- Job: close a micro servo's gearbox, hold its output bearing and fix the servo to a plate. 300,000 a year, dry use.
- Datum: middle of the cover's lower face, z up, mm.
- Below: a deck 22.8 x 12.2 with 0.8 high lips, 21.01 x 10.41 over their outer faces; four 1.2 screws, 20.6 x 9.6 apart, reach z 4.6.
- Plate at z 0: M2 screws at x ±14; length limit 37.
- Bearing bush: 7 across, 1.5 long, x -4.5, lower face z 9.3; takes 62 N sideways. A 4.98 shaft passes through.
- Gear pin: 1 across, x 1.2, top z 9.7, 41 N sideways. Its top gear, 3.2 across, ends at z 7.35 and needs 0.15 of float.
- Output gear: radius 4.64 from z 4.65 to 7.25, then a collar 6.6 across up to z 9.15. Its lug, radius 4.85, 24° wide, top z 9.05, points to -x at neutral and must stop at ±93° under 0.22 N m.
- Wheels below z 4.3 reach up to 4.8 from either axis.
- The horn turns above z 11.6.

Bearing and mounting ears share this part, so the shaft's main side load goes straight to the plate. It is moulded in PA6-GF30, parted under the ears. One core forms the bush seat and the pin seat, which fixes their 5.7 mm spacing.

The bush seat is 6.94 mm for a press fit and 1.4 mm deep, so the bush stands 0.1 mm proud as a thrust face. The pin enters a 1 mm hole by 2.2 mm; 41 N there is about 20 MPa.

Two ribs reach in to a radius of 3.55 mm and meet the lug at 93°. Contact is 1.3 x 1.55 mm, so the 52 N at stall gives 26 MPa.

The ears are 2.4 mm thick and cored 1.4 mm deep from below, with a ring left round each 2.2 mm hole. The outside follows the gears as a round boss and a lobe, keeping walls near 0.85 mm. Corner posts have 1 mm pilots, 6 mm deep, in which the screws form their thread.

The part in build123d (millimetres):

```python
"""Top cover."""

from functools import cache
from math import cos, radians, sin, tan
from build123d import *

MODULE = 0.3
SLOW_PINION = 8
OUTPUT_TEETH = 30
OUTPUT_X = -4.5
PIN_X = OUTPUT_X + MODULE * (SLOW_PINION + OUTPUT_TEETH) / 2
TRAVEL = 93  # degrees each way to the stops; the controller uses 90 and the potentiometer has 105
LENGTH, WIDTH, CORNER_R, EDGE_R = 23, 12.4, 0.8, 0.35
LOWER_SEAM = 3.5
UPPER_SEAM = 16.4
WALL = 0.85
FLOOR = 0.9
CASE_DRAFT, COVER_DRAFT = 0.5, 1
PLAY = 0.1
LEAD_IN, INSIDE_R = 0.2, 0.25
CASE_H = UPPER_SEAM - LOWER_SEAM
DECK_L, DECK_W = (size - 2 * CASE_H * tan(radians(CASE_DRAFT)) for size in (LENGTH, WIDTH))
SCREW_PITCH = (20.6, 9.6)  # along and across the case
SCREW_HOLE, PILOT_D, PILOT_DEPTH = 1.3, 1, 6
POST_R = 1.45  # corner posts round the screws
EAR_SPAN, EAR_T, EAR_CORNER_R = 32.8, 2.4, 0.6
MOUNT_PITCH, MOUNT_D, MOUNT_RING_R = 28, 2.2, 1.8  # micro servo mount: two M2 screws in ISO 273 fine holes
POCKET_L, POCKET_DEPTH, EAR_RIM, EAR_RIB = 3.9, 1.4, 0.95, 1.6
SHOULDER_H, CHAMFER_H, LOBE_H, BOSS_H = 7, 9.7, 10.65, 11.35
BOSS_R, LOBE_R, BLEND_R, BOSS_SLOPE = 5.96, 4.28, 2, 36
CROWN_R, RIB_END, RIB_W, RIB_CORNER_R, RIB_BLEND_R = 6, 4.2, 5, 1.2, 3.5  # the rib over the gear pin
SHAFT_HOLE, GEAR_ROOM_R, PIN_BOSS_R = 5.3, 5.08, 1.35
STOP_R, STOP_ARC = 3.55, 30  # the stops reach in to the bush; 2 mm2 bear 26 MPa at stall and 75 if struck at full speed
THRUST_H = 0.2
PIN_SEAT_DEPTH = 2.5
END_PLAY, FILM = 0.25, 0.05  # each stack's float between deck and cover, and the share of it under each gear
GEAR_GAP = END_PLAY + PLAY  # air between wheels: they stay apart when one stack floats up and the other down
STACK_Z = UPPER_SEAM + THRUST_H + FILM
FACE_1, FACE_2, FACE_3, OUTPUT_FACE = 0.8, 1, 1.3, 2.6
STUB = 0.15  # pinions 1 and 3 stand out under their wheels as thrust faces
WHEEL_1_Z = STACK_Z + STUB
WHEEL_2_Z = WHEEL_1_Z + FACE_1 + GEAR_GAP
WHEEL_3_Z = WHEEL_2_Z + FACE_2 + GEAR_GAP + FILM
OUTPUT_Z = WHEEL_3_Z + FACE_3 + GEAR_GAP + FILM
PINION_3_Z = WHEEL_3_Z - STUB
PINION_3_L = OUTPUT_Z + OUTPUT_FACE + 2 * FILM - PINION_3_Z
EDGE_BREAK = 0.1
PIN_D = 1
PIN_L = 12
PIN_END_GAP = 0.3
PIN_Z = UPPER_SEAM + THRUST_H - PIN_SEAT_DEPTH
PIN_BOSS_Z = PINION_3_Z + PINION_3_L + END_PLAY - 2 * FILM
COLLAR_H = 4.5
LUG_ARC = 24
BUSH_D = 7
BUSH_L = 1.5
BUSH_PROUD = 0.1
BUSH_PRESS = 0.06
BUSH_Z = OUTPUT_Z + COLLAR_H + END_PLAY - 2 * FILM
UP = (Align.CENTER, Align.CENTER, Align.MIN)


def level(z):
    return Plane.XY.offset(z)


def polar(radius, angle):
    return radius * cos(radians(angle)), radius * sin(radians(angle))


def screw_places():
    return GridLocations(*SCREW_PITCH, 2, 2)


def sector(inner_r, outer_r, start, end):
    with BuildSketch() as piece:
        with BuildLine():
            for r in (inner_r, outer_r):
                CenterArc((0, 0), r, start, end - start)
            for angle in (start, end):
                Line(polar(inner_r, angle), polar(outer_r, angle))
        make_face()
    return piece.sketch


def room(length, width, depth, draft_angle):
    """The inside of a case part from its open side up, with a post round each screw."""
    with BuildPart() as inside:
        with BuildSketch() as outline:
            Rectangle(length - 2 * WALL, width - 2 * WALL)
            with screw_places():
                Circle(POST_R, mode=Mode.SUBTRACT)
            fillet(outline.vertices(), 2 * INSIDE_R)
        extrude(amount=depth, taper=draft_angle)
        fillet(inside.edges().group_by(Axis.Z)[-1], INSIDE_R)
    return inside.part


@cache
def top_cover_skin():
    """The top cover's outside: gear box, ears, round boss, lobe and rib."""
    foot = SHOULDER_H - 2 * EDGE_R
    with BuildPart() as ears:
        with BuildSketch():
            RectangleRounded(EAR_SPAN, DECK_W, EAR_CORNER_R)
        extrude(amount=EAR_T, taper=COVER_DRAFT)
        fillet(ears.edges().group_by(Axis.Z)[-1], EDGE_R)
    with BuildPart() as step:  # the lobe is lower than the boss, but for a rib over the gear pin
        with Locations((OUTPUT_X, 0, LOBE_H)):
            Box(LENGTH, WIDTH, BOSS_H - LOBE_H, align=(Align.MIN, Align.CENTER, Align.MIN))
        with BuildSketch(level(LOBE_H)) as crown:
            with Locations((OUTPUT_X, 0)):
                Circle(CROWN_R)
                Rectangle(RIB_END - OUTPUT_X, RIB_W, align=(Align.MIN, Align.CENTER))
            fillet([v for v in crown.vertices() if abs(v.Y) > 1 and v.X < PIN_X], RIB_BLEND_R)
            fillet(crown.vertices().group_by(Axis.X)[-1], RIB_CORNER_R)
        extrude(amount=BOSS_H - LOBE_H, taper=BOSS_SLOPE, mode=Mode.SUBTRACT)
    with BuildPart() as boss:
        with BuildSketch(level(foot)) as plan:
            with Locations((OUTPUT_X, 0)):
                Circle(BOSS_R)
            with Locations((PIN_X, 0)):
                Circle(LOBE_R)
            fillet([v for v in plan.vertices() if abs(v.Y) > 1], BLEND_R)
        extrude(amount=CHAMFER_H - foot, taper=COVER_DRAFT)
        extrude(boss.faces().sort_by(Axis.Z)[-1], BOSS_H - CHAMFER_H, taper=BOSS_SLOPE)
        add(step.part, mode=Mode.SUBTRACT)
    with BuildPart() as skin:
        with BuildSketch():
            RectangleRounded(DECK_L, DECK_W, CORNER_R)
        extrude(amount=SHOULDER_H, taper=COVER_DRAFT)
        fillet(skin.edges().group_by(Axis.Z)[-1], EDGE_R)
        add(ears.part)
        add(boss.part)
    return skin.part


@cache
def make_top_cover():
    roof, ceiling = SHOULDER_H - FLOOR, BUSH_Z + BUSH_PROUD - UPPER_SEAM
    skin, inside = top_cover_skin(), room(DECK_L, DECK_W, roof, COVER_DRAFT)
    pin_boss, pin_hole_r = PIN_BOSS_Z - UPPER_SEAM, PIN_D / 2
    stop_face = 180 - TRAVEL - LUG_ARC / 2
    seat_r = (BUSH_D - BUSH_PRESS) / 2
    stops = [sector(STOP_R, BOSS_R - WALL / 2, start, start + STOP_ARC) for start in (stop_face - STOP_ARC, -stop_face)]
    with BuildPart() as cover:
        add(skin)
        add(inside, mode=Mode.SUBTRACT)
        # rooms for the output gear and its pinion
        with BuildSketch(level(roof - INSIDE_R)):
            with Locations((OUTPUT_X, 0)):
                Circle(GEAR_ROOM_R)
        extrude(amount=ceiling - roof + INSIDE_R, taper=COVER_DRAFT, mode=Mode.SUBTRACT)
        with BuildSketch(level(roof)):
            with Locations((PIN_X, 0)):
                Circle(LOBE_R - WALL)
        extrude(amount=ceiling - roof, taper=COVER_DRAFT, mode=Mode.SUBTRACT)
        with BuildSketch(level(ceiling)):
            with Locations((PIN_X, 0)):
                Circle(LOBE_R - WALL - LEAD_IN)
            with Locations((OUTPUT_X, 0)):
                Circle(GEAR_ROOM_R + LEAD_IN, mode=Mode.SUBTRACT)
        extrude(amount=LOBE_H - FLOOR - ceiling, mode=Mode.SUBTRACT)
        # the gear pin's upper seat and the two stops
        with Locations((PIN_X, 0, pin_boss)):
            Cylinder(PIN_BOSS_R, LOBE_H - FLOOR - pin_boss, align=UP)
        with Locations(Plane((PIN_X, 0, pin_boss), z_dir=(0, 0, -1))):
            CounterSinkHole(pin_hole_r, pin_hole_r + LEAD_IN, PIN_Z + PIN_L + PIN_END_GAP - PIN_BOSS_Z, 90)
        with BuildSketch(level(pin_boss)):
            with Locations((OUTPUT_X, 0)):
                add(stops)
        extrude(amount=ceiling - pin_boss)
        # the bush's seat; the bush stands proud of the ceiling as the output's thrust face
        with Locations(Plane((OUTPUT_X, 0, ceiling), z_dir=(0, 0, -1))):
            CounterSinkHole(seat_r, seat_r + EDGE_BREAK, BUSH_L - BUSH_PROUD, 90)
        with Locations((OUTPUT_X, 0, ceiling)):
            Cylinder(SHAFT_HOLE / 2, BOSS_H, align=UP, mode=Mode.SUBTRACT)
        # ears: one hole each, cored from below on both sides of it
        with BuildSketch() as pockets:
            with GridLocations(EAR_SPAN - 2 * EAR_RIM - POCKET_L, 0, 2, 1):
                Rectangle(POCKET_L, DECK_W - 2 * EAR_RIM)
            Rectangle(EAR_SPAN, EAR_RIB, mode=Mode.SUBTRACT)
            with GridLocations(MOUNT_PITCH, 0, 2, 1):
                Circle(MOUNT_RING_R, mode=Mode.SUBTRACT)
            fillet([v for v in pockets.vertices() if abs(v.Y) > 2 * MOUNT_RING_R], EDGE_R)
        extrude(amount=POCKET_DEPTH, mode=Mode.SUBTRACT)
        with GridLocations(MOUNT_PITCH, 0, 2, 1):
            Cylinder(MOUNT_D / 2, EAR_T, align=UP, mode=Mode.SUBTRACT)
        with Locations(Plane.XY.rotated((180, 0, 0))), screw_places():
            CounterSinkHole(PILOT_D / 2, SCREW_HOLE / 2, PILOT_DEPTH, 60)
    return cover.part


result = make_top_cover()
```
